A belt drive that lifts a measuring machine's ram needs a base on the moving carriage. Datum: carriage centre, y to the rear, z = 0 at the beam's underside. The carriage plate's rear face is at y = -72, with M6 threads at x = ±24, z = 146. The drive stands on z = 187 and takes M6 screws from below at (-50, -28) and (0, -28). It weighs about 2 kg, and its belt pulls up with 300 N at (-35, -9). Four cover clips take M4 screws near (±72, -47) and (±72, 38). A circuit board stands on M3 posts at x = -57 and -7, y = 48 and 128. Cables rise at x = -79 to -36, y = 0 to 10. From y = 18 back, screw heads pass beneath at z = 177. The cover's inside is at x = ±85 at y = 52 and ±74 at y = 138. Build 300 a year; low mass helps.

Everything stands on one level and hangs from one upright face, so a single folded sheet serves. I choose 6 mm 5052 aluminium: light, and soft enough to bend at a 9 mm inner radius.

The belt pulls about 60 mm from the flange's middle, which makes 18 Nm. At the two mounting holes 63 mm of the 76 mm flange remain, so the stress is 18,000 / 377 = 48 MPa.

The shelf's underside is at z = 181, about 4 mm above the passing screw heads. Its 6 mm also gives the clips' M4 threads and the board's M3 threads enough depth without nuts.

Behind the flange the plate widens to 164 mm and narrows again to 136 mm at the rear, following the cover. A slot open to the left, 27 mm wide, lets the cables in sideways, plugs and all. The sheet is left bare inside the cover.

The part in build123d (millimetres):

```python
"""Motor shelf."""

import math
from collections import namedtuple
from build123d import *

UP = (0, 0, 1)
RIGHT = (1, 0, 0)
FRONT = (0, -1, 0)
BACK = (0, 1, 0)
SIDES = (-1, 1)
CUT = Mode.SUBTRACT
MEASURING = (505, 705, 405)
PARKED = (107, 338, 0)
OVERTRAVEL = (8, 22.5, 5)  # room to stop in, beyond each end of the measuring range
X_RANGE, Y_RANGE, Z_RANGE = ((-parked, length + 2 * over - parked) for length, over, parked in zip(MEASURING, OVERTRAVEL, PARKED))
TABLE_Z = 725
PAD_GAP = 12
Profile = namedtuple("Profile", "pitch back land depth root tip")
T5 = Profile(5, 0.58, 0.42, 1.2, 2.6, 1.8)
DRIVE_TEETH = 16
DRIVE_R = DRIVE_TEETH * T5.pitch / (2 * math.pi)
BELT_BACK = DRIVE_R + T5.back
PLATE_Y = (-34, 46)
PLATE_T = 20
PLATE_LIP = 2
SPACER_L = 4
PULLEY_FACE = 11
PULLEY_RIM = 1.5
MAIN_BELT_Z = PLATE_T - PLATE_LIP + SPACER_L + PULLEY_RIM + PULLEY_FACE / 2
FORK_SCREWS = 7
CLAMP = (30, 26, 5)
CLAMP_HOLES = (10, 9)
BUFFER_L = 20
BOARD_HOLES = (40, 25)
STANDOFF_STUD = 5
COLUMN_TOP = 640
SHELL_T = 3
SHELL_DRAFT = 3
BEAM_Y = -30
BEAM_W = 120
RAM_X = -120
CAR_Y = BEAM_W / 2 + PAD_GAP
BOX_Z = (-35, 295)
SHELF_T, SHELF_Z, SHELF_FLANGE, SHELF_Y = 6, 187, (38, 130), (-56, 138)
Z_BELT_X, Z_BELT_Y, Z_SPAN, Z_CLAMP = -35, -9, 497.5, 45
ROOF_T = 10
CAP_T = 12
ROOF_Z = BOX_Z[1] + 2 * BUFFER_L + CAP_T + Z_RANGE[1]
TOWER_HALF = 82
TOWER_FRONT = -192
TOWER_SEAM = 14
TOWER_TAPER = 7
CLIP_T = 4
CLIP_HOLE = 15
TABLE = Pos(0, 0, TABLE_Z)
BEAM = TABLE * Pos(0, BEAM_Y, COLUMN_TOP)
CAR = BEAM * Pos(RAM_X, 0, 0)
PITCH = {3: 0.5, 4: 0.7, 5: 0.8, 6: 1, 8: 1.25, 20: 2.5}
CLEARANCE, COUNTERBORE = {3: 3.4, 4: 4.5, 5: 5.5, 6: 6.6, 8: 9}, {3: 6.5, 4: 7.5, 5: 11, 6: 11, 8: 14}


def spot(point, out=UP, along=None):
    """A place whose z points along out, and whose x along the other direction."""
    return Location(Plane(point, x_dir=along, z_dir=out))


def across_x(x):
    """Sketch in (y, z), extruding toward +x."""
    return Plane.YZ.offset(x)


def level(z):
    return Plane.XY.offset(z)


def mirrored(right):
    """A whole outline from its right half."""
    return [*right, *((-x, *rest) for x, *rest in reversed(right))]


def oblong(us, vs, r=0):
    return [(us[0], vs[0], r), (us[1], vs[0], r), (us[1], vs[1], r), (us[0], vs[1], r)]


def outline(plane, corners):
    """A polygon; a corner's third number is its radius."""
    with BuildSketch(plane) as sketch:
        Polygon(*[c[:2] for c in corners], align=None)
        for u, v, r in (c for c in corners if len(c) > 2 and c[2]):
            fillet(sketch.vertices().sort_by_distance((u, v, 0))[0], r)
    return sketch.sketch


def prism(plane, corners, depth, mode=Mode.ADD):
    extrude(outline(plane, corners), amount=depth, dir=plane.z_dir, mode=mode)


def rods(places, d, z0, z1, mode=Mode.ADD):
    with Locations(*[p * Pos(0, 0, (z0 + z1) / 2) for p in places]):
        Cylinder(d / 2, abs(z1 - z0), mode=mode)


def folded(plane, line, t, r, depth):
    """Sheet of thickness t on the left of a line, bent to the inner radius r, extruded by depth."""
    points = [Vector(*p) for p in line]
    ways = [(b - a).normalized() for a, b in zip(points, points[1:])]
    near, far = [], []
    for point, before, after in zip(points, ways[:1] + ways, ways + ways[-1:]):
        turn, mitre = before.cross(after).Z, Vector(0, 0, 1).cross(before + after) / (1 + before.dot(after))
        radii = (0, 0) if abs(turn) < 1e-6 else (r + t, r) if turn > 0 else (r, r + t)
        near.append((point.X, point.Y, radii[0]))
        far.append(((point + mitre * t).X, (point + mitre * t).Y, radii[1]))
    prism(plane, near + far[::-1], depth)


Bolts = namedtuple("Bolts", "kind d length grip seats")


def bolts(kind, d, length, grip, datum, out, points):
    """A pattern of screws: their heads bear at the points, and grip is what they pass before the thread."""
    return Bolts(kind, d, length, grip, [datum * spot(p, out) for p in points])


def local(places, datum):
    return [datum.inverse() * p for p in places]


def clear(datum, *patterns, sunk=0):
    for b in patterns:
        rods(local(b.seats, datum), CLEARANCE[b.d], 0.5, -b.grip - 0.5, CUT)
        if sunk:
            rods(local(b.seats, datum), COUNTERBORE[b.d], 0, sunk, CUT)


def tapped(places, d, depth):
    rods(places, d, 0, -depth, CUT)
    rods(places, round(d - PITCH[d], 1), 0, -depth - 3 * PITCH[d], CUT)


def tap(datum, *patterns, through=0):
    for b in patterns:
        mouths = [p * Pos(0, 0, -b.grip) for p in local(b.seats, datum)]
        if through:
            rods(mouths, b.d, 0.5, -through - 0.5, CUT)
        else:
            tapped(mouths, b.d, math.ceil(b.length - b.grip + 2 * PITCH[b.d]))


def slope(degrees):
    return math.tan(math.radians(degrees))


Drive = namedtuple("Drive", "unit belt span clamp mount tension grip")


def drive(unit, way, span, reach, run, mount_t, tension_t, anchor_x):
    belt = unit * spot((0, 0, MAIN_BELT_Z), UP, way)
    clamp = belt * spot((reach, run * BELT_BACK, 0), (0, -run, 0), RIGHT)
    mount = bolts("Screw", 6, 16 if mount_t < 10 else 25, mount_t, unit, BACK, [(x, PLATE_Y[1] + mount_t, PLATE_T / 2) for x in (-15, 35)])
    tension = bolts("Screw", 5, 20 if tension_t < 10 else 25, tension_t, belt, RIGHT, [(anchor_x + tension_t, s * FORK_SCREWS, 0) for s in SIDES])
    web = T5.back + T5.land
    grip = bolts("Screw", 3, 10, CLAMP[2] + web, clamp, UP, [(a * CLAMP_HOLES[0], b * CLAMP_HOLES[1], CLAMP[2] + web) for a in SIDES for b in SIDES])
    return Drive(unit, belt, span, clamp, mount, tension, grip)


Z_PULLEY = SHELF_Z + PLATE_Y[1]
Z_DRIVE = drive(CAR * spot((Z_BELT_X, Z_BELT_Y - MAIN_BELT_Z, Z_PULLEY), BACK, RIGHT), FRONT, Z_SPAN, Z_CLAMP, 1, SHELF_T, ROOF_T, ROOF_Z - Z_PULLEY)
Z_BOARD = CAR * spot((-32, 88, SHELF_Z), UP, BACK)
BOARD_POSTS = [Pos(a * BOARD_HOLES[0], b * BOARD_HOLES[1], 0) for a in SIDES for b in SIDES]


def board_holes(datum, place, through=0):
    tap(datum, Bolts("Standoff", 3, STANDOFF_STUD, 0, [place * p for p in BOARD_POSTS]), through=through)


SHELF_BOLTS = bolts("Screw", 6, 16, SHELF_T, CAR, BACK, [(s * 24, SHELF_T - CAR_Y, 146) for s in SIDES])
SEAM_HALF = TOWER_HALF + (TOWER_SEAM - TOWER_FRONT) * slope(SHELL_DRAFT)


def clip_place(side, y, z):
    """A clip's heel against the inside of the Z cover, x pointing inward."""
    lean = SHELL_DRAFT if y < TOWER_SEAM else -TOWER_TAPER
    inward = Vector(-side, slope(lean), 0).normalized()
    return CAR * spot(Vector(side * (SEAM_HALF + (y - TOWER_SEAM) * slope(lean)), y, z) + inward * SHELL_T, UP, inward)


def clip_bolts(clips):
    return Bolts("Screw", 4, 10, CLIP_T, [c * Pos(CLIP_HOLE, 0, CLIP_T) for c in clips])


SHELF_CLIPS = [clip_place(s, y, SHELF_Z) for y in (-48, 40) for s in SIDES]

(half, low), (front, back), t = SHELF_FLANGE, SHELF_Y, SHELF_T
with BuildPart() as shelf:
    folded(across_x(-half), [(back, SHELF_Z), (-CAR_Y, SHELF_Z), (-CAR_Y, low)], t, 1.5 * t, 2 * half)
    prism(level(SHELF_Z - t), mirrored([(80, front + 1, 3), (82, 52, 5), (68, back, 5)]), t)
    prism(level(SHELF_Z - t), oblong((-100, -30), (-12, 15), 5), t, CUT)  # cables from the beam
    clear(CAR, SHELF_BOLTS, Z_DRIVE.mount)
    tap(CAR, clip_bolts(SHELF_CLIPS), through=t)
    board_holes(CAR, Z_BOARD, through=t)

result = shelf.part
```
